The push rod of an electric screw actuator, 20 a year, carries up to 4.4 kN in compression and slides through a 30 mm bush and a wiping seal into silty pond water. At its inner end it takes a bronze nut with a 15 mm long M24 × 1.5 thread, whose 18 mm screw reaches up to 120 mm into the rod; at its outer end, 266 mm from the nut's seat, a 12 mm pin joins it to a fork with a 22 mm gap, through two flanged bushes that are 14 mm outside, with 1 mm flanges. The seal is already in its tube when that tube is slid on over the outer end.

The seal decides the material and finish: 316 bright bar, turned to 29.94 mm and ground where the seal runs. Plated steel would rust at the first scratch.

The rod is drilled 22.5 mm wide to clear the screw. The bore is 190 mm deep, and its part beyond the screw takes out another 0.2 kg. Its mouth is tapped M24 × 1.5 for 21 mm. There the wall is thinnest, 3 mm or 252 mm², and 4.4 kN gives 17 MPa.

The outer end stays solid and is milled to an eye 19 mm thick. With two 1 mm flanges it fills 21 of the fork's 22 mm. The net section beside the 14 mm bush hole also sees about 17 MPa. Square shoulders behind the flats would cut the seal during assembly, so the flats run out in 20° ramps with a 10 mm radius at their foot, and the end has a 4 mm chamfer.

The model, in CadQuery:

```python
"""Actuator rod. Heights are measured from the actuator's top pin, 332 mm above the nut's seat; the outer end points to -z."""

import math
import cadquery as cq

EDGE = 0.5
PIN_PLAY = 0.06
EYE_W = 19
ACTUATOR_L = 598
EYE_BUSH_OD = 14
ROD_D, ROD_EYE, EYE_FLATS = 30, 16, 46
RAMP_ANGLE, RAMP_R = 20, 10  # the rod's flats run out in ramps, which its seal slides over
ROD_DEPTH = 190
NUT_TOP = -316
NUT_FLANGE = 5
NUT_L = 34
NUT_M = 24
MAGNET_Z = -327

GLAND_PITCH = 1.5
ROD_TOP, ROD_END = MAGNET_Z - NUT_FLANGE, -ACTUATOR_L - ROD_EYE
ROD_THREAD = ROD_TOP - (NUT_TOP - NUT_L) + 3


def rod_flat():
    """What is milled off one side of the rod: the flat at its eye, and the ramp."""
    end, foot, out = ROD_END - 2, ROD_END + EYE_FLATS, ROD_D / 2 + 2
    ramp_top = foot + (out - EYE_W / 2) / math.tan(math.radians(RAMP_ANGLE))
    return (
        cq.Workplane("YZ")
        .polyline([(EYE_W / 2, end), (out, end), (out, ramp_top), (EYE_W / 2, foot)])
        .close()
        .extrude(ROD_D, both=True)
        .edges(cq.selectors.NearestToPointSelector((0, EYE_W / 2, foot)))
        .fillet(RAMP_R)
    )


bar = (
    cq.Workplane("XY", origin=(0, 0, ROD_END))
    .circle((ROD_D - PIN_PLAY) / 2)
    .extrude(ROD_TOP - ROD_END)
    .faces("<Z")
    .edges()
    .chamfer(4)
    .faces(">Z")
    .edges()
    .chamfer(EDGE)
)

flat = rod_flat()
cross_hole = (
    cq.Workplane("XZ", origin=(0, 0, -ACTUATOR_L))
    .circle(EYE_BUSH_OD / 2)
    .extrude(ROD_D, both=True)
)
bore = (
    cq.Workplane("XZ")
    .polyline([
        (0, ROD_TOP),
        (NUT_M / 2, ROD_TOP),
        (NUT_M / 2, ROD_TOP - ROD_THREAD),
        ((NUT_M - GLAND_PITCH) / 2, ROD_TOP - ROD_THREAD),
        ((NUT_M - GLAND_PITCH) / 2, ROD_TOP - ROD_DEPTH),
        (0, ROD_TOP - ROD_DEPTH - 4),
    ])
    .close()
    .revolve(360, (0, 0), (0, 1))
)

result = bar.cut(flat).cut(flat.mirror("XZ")).cut(cross_hole).cut(bore)
```
